- What it does: a silver hoop over the open tail of a toy quadcopter car, from one rear haunch round to the other.
- Origin midway between the four rotors; y rearward, z above the floor.
- Front ends: on the haunches at (±62, 35), z about 32, each with a 1.8 mm hole.
- The haunches run on rearward beside the open tail: at (±62.6, 73.5) their top is at z about 24.8.
- Rear: three flat seats at z 16, at (0, 76.1) and (±43.5, 76.1). At the outer two a 1.4 mm tapping screw comes up 4 mm through the seat.
- The fairing's tail, about 10 mm wide, lies over the middle. Its lower edge is at z 28.4 at y 77.3 and falls 10 degrees rearward.
- Rear propellers, 55 mm across at (±32.5, 45), draw their air from above: cover as little of them as possible.
- Load: a 10 N finger pressing down at (±23, 79.5).
- Must be silver and keep its colour in play.
- Yearly need: 100,000.

Silver that lasts means paint, and paint holds on ABS, so the hoop is injection moulded in ABS and sprayed.

Air and finger pull in opposite directions. A bar about 2.1 mm wide and 3.4 mm high covers little of the discs and is stiff the way the finger pushes. Between two seats 43.5 mm apart, 10 N in the middle gives at most 10 x 43.5 / 4 = 109 N mm. The sides taper and the crown is round, which leaves a section modulus of about 3.5 mm³: that is 31 MPa, before the twist from the curve. ABS takes that for a moment, and a test has to confirm it.

The whole underside lies on one plane that falls 10 degrees, which gives the tool a simple parting. Three posts of about 4 mm reach down to the seats; all are cored 5.5 mm deep, the outer two for the screws. A 1.6 mm peg locates each front end. The middle widens to about 9 mm under the fairing's tail and is hollowed beside its post. A flat stay branches off on each side and ends about 0.5 mm above the haunch, which catches it when a finger bends it down.

CAD program (build123d, mm):

```python
"""Arch."""

import math
from functools import cache
from build123d import *

ROTOR_Y = 45
PROP_D = 55
DRAFT = 1.5
PILOT_D = 1.1
BASE = -4  # the cut under the hoop reaches below the floor
TAIL_EDGE = ROTOR_Y + PROP_D / 2 + 0.5  # front edge of the rail that carries the rear seats, just behind the blades
TAIL_Y = TAIL_EDGE + 3.1
ARCH_Y, ARCH_Z, ARCH_FALL = 35, 32.1, 10  # where it leaves the haunches, and degrees down from there
ARCH_POST_D, ARCH_POST_Z = 4, 16
ARCH_ROWS = [(0, 77.3, 9.5, 3.6), (6.3, 77.3, 9, 3.6), (12.6, 76.3, 2.1, 3.4), (26.8, 81, 2.1, 3.4), (40.3, 78.3, 2.1, 3.4), (49.3, 68.5, 2.1, 3.4), (55.8, 50.5, 2.4, 3.4), (60.7, 37.8, 2.8, 3.1), (63.8, 32.7, 2, 1.1)]
ARCH_HOLLOW = [(1.6, 74.2, 0.5), (5.5, 74.8, 0.5), (5.5, 79.8, 0.5), (1.6, 80.4, 0.5)]  # cores its middle, beside the post
ARCH_POSTS = [(0, TAIL_Y), (43.5, TAIL_Y), (-43.5, TAIL_Y)]
ARCH_PEG, ARCH_PEG_D = (62, 35), 1.6  # locates each end in its haunch
ARCH_STAY = [(53.9, 56, 2.2, 1.3), (62.6, 73.5, 3, 1)]


def slope(degrees):
    return math.tan(math.radians(degrees))


def both(shape):
    """A shape and its mirror image across the centre line."""
    return [shape, shape.mirror(Plane.YZ)]


def outline(corners, z=0, grow=0):
    """An anticlockwise polygon with round corners, moved outward by grow."""
    points, ends, edges = [Vector(x, y, z) for x, y, _ in corners], [], []
    for k, (_, _, r) in enumerate(corners):
        a, b = (points[k] - points[k - 1]).normalized(), (points[(k + 1) % len(points)] - points[k]).normalized()
        turn = math.atan2(a.cross(b).Z, a.dot(b))
        out = Vector((a + b).Y, -(a + b).X, 0).normalized()
        corner = points[k] + out * (grow / math.cos(turn / 2))
        radius = max(r + grow * math.copysign(1, turn), 0.2) if r else 0
        reach = radius * math.tan(abs(turn) / 2)
        ends.append((corner - a * reach, corner + b * reach, a))
    for k, (start, end, way) in enumerate(ends):
        edges.append(Edge.make_line(ends[k - 1][1], start))
        if corners[k][2]:
            edges.append(Edge.make_tangent_arc(start, way, end))
    return Wire(edges)


def prism(corners, z0, z1, draft=DRAFT, grow=0):
    """The outline at z0, drawn to z1; it narrows that way by the draft, and widens if the draft is negative."""
    return Solid.make_loft([outline(corners, z0, grow), outline(corners, z1, grow - abs(z1 - z0) * slope(draft))], ruled=True)


def post(at, d, z0, z1, draft=1):
    """A round post or pin, d across at z0, that narrows toward z1 by the draft."""
    way = math.copysign(1, z1 - z0)
    return Solid.make_cone(d / 2, d / 2 - abs(z1 - z0) * slope(draft), abs(z1 - z0), Plane((*at, z0), z_dir=(0, 0, way)))


def pin(at, d, z0, z1):
    return Solid.make_cylinder(d / 2, z1 - z0, Plane((*at, z0)))


def turned(profile):
    """A profile of (r, z) revolved about z."""
    return Solid.revolve(Face(Wire.make_polygon([(r, 0, z) for r, z in profile])), 360, Axis.Z).rotate(Axis.Z, 33)


def along_x(profile, x0, x1):
    return Solid.extrude(Face(Wire.make_polygon([(x0, y, z) for y, z in profile])), (x1 - x0, 0, 0))


def below(line, reach=90):
    """All that lies under a line of (y, z), right across."""
    return along_x([(line[0][0], BASE - 2), *line, (line[-1][0], BASE - 2)], -reach, reach)


def blend(points, t):
    """The point at t on the cubic B-spline that is drawn toward these points."""
    last = len(points) - 3
    k = min(int(t), last - 1)
    knot = lambda i: min(max(k + i, 0), last)
    p = list(points[k:k + 4])
    for r in (1, 2, 3):
        for j in range(3, r - 1, -1):
            share = (t - knot(j - 3)) / (knot(j + 1 - r) - knot(j - 3))
            p[j] = tuple(u + share * (v - u) for u, v in zip(p[j - 1], p[j]))
    return p[3]


def pilot(at, z0, z1):
    """The cored hole of a tapping screw, which enters at z0 through a chamfer."""
    r, way = PILOT_D / 2, math.copysign(1, z1 - z0)
    return Pos(*at) * turned([(0, z0 - 0.2 * way), (r + 0.45, z0 - 0.2 * way), (r, z0 + 0.25 * way), (r, z1), (0, z1)])


def arch_foot(y):
    return ARCH_Z - (y - ARCH_Y) * slope(ARCH_FALL)


def arch_section(row, way):
    """A section with a rounded crown, across a bar that runs this way."""
    (x, y, width, high), across = row, Vector(-way[1], way[0], 0).normalized()
    at = lambda u, z: Vector(x, y, arch_foot(y + across.Y * u) + z) + across * u
    half = width / 2
    crown = [at(half - 0.15, high - 0.7), at(half - 0.2, high - 0.1), at(half - 0.6, high + 0.05), at(0.6 - half, high + 0.05), at(0.2 - half, high - 0.1), at(0.15 - half, high - 0.7)]
    return Wire([Edge.make_bspline(crown, [0, 0, 0, 1, 2, 3, 4, 4, 4], 2), *Wire.make_polygon([crown[-1], at(-half, -0.5), at(half, -0.5), crown[0]], close=False).edges()])


@cache
def arch_form():
    rows = [(-x, y, w, high) for x, y, w, high in ARCH_ROWS[:0:-1]] + ARCH_ROWS
    last, sections, foot = len(rows) - 3, [], arch_foot(TAIL_Y)
    for k in range(3 * last + 1):
        row, before, after = (blend(rows, min(max(k / 3 + step, 0), last)) for step in (0, -0.01, 0.01))
        sections.append(arch_section(row, (after[0] - before[0], after[1] - before[1])))
    stay_way = [b - a for a, b in zip(*ARCH_STAY)]
    with BuildPart() as form:
        add(Solid.make_loft(sections))
        add(both(Solid.make_loft([arch_section(row, stay_way) for row in ARCH_STAY], ruled=True)))
        add([post(at, ARCH_POST_D + 0.5, foot - 0.6, foot + 1.8, 4) for at in ARCH_POSTS[1:]])
        add([pin(at, ARCH_POST_D + 0.2, ARCH_POST_Z - 1, foot - 0.1) for at in ARCH_POSTS] + both(pin(ARCH_PEG, ARCH_PEG_D + 0.2, ARCH_Z - 3, ARCH_Z - 0.1)))
    return form.part


@cache
def arch_room():
    foot = arch_foot(TAIL_Y)
    with BuildPart() as room:
        add(below([(y, arch_foot(y)) for y in (10, 110)]))
        add(both(prism(ARCH_HOLLOW, foot - 2, foot + 1.5, 2)))
        add([post(at, ARCH_POST_D + 0.05, foot + 2, ARCH_POST_Z, 1) for at in ARCH_POSTS] + both(post(ARCH_PEG, ARCH_PEG_D + 0.03, ARCH_Z + 0.5, ARCH_Z - 2.2, 2)), mode=Mode.SUBTRACT)
        add([pilot(at, ARCH_POST_Z, ARCH_POST_Z + 5.5) for at in ARCH_POSTS])  # the middle one only cores its post
    return room.part


form = arch_form()
room = arch_room()

with BuildPart() as piece:
    add(form)
    add(room, mode=Mode.SUBTRACT)

result = piece.part
```
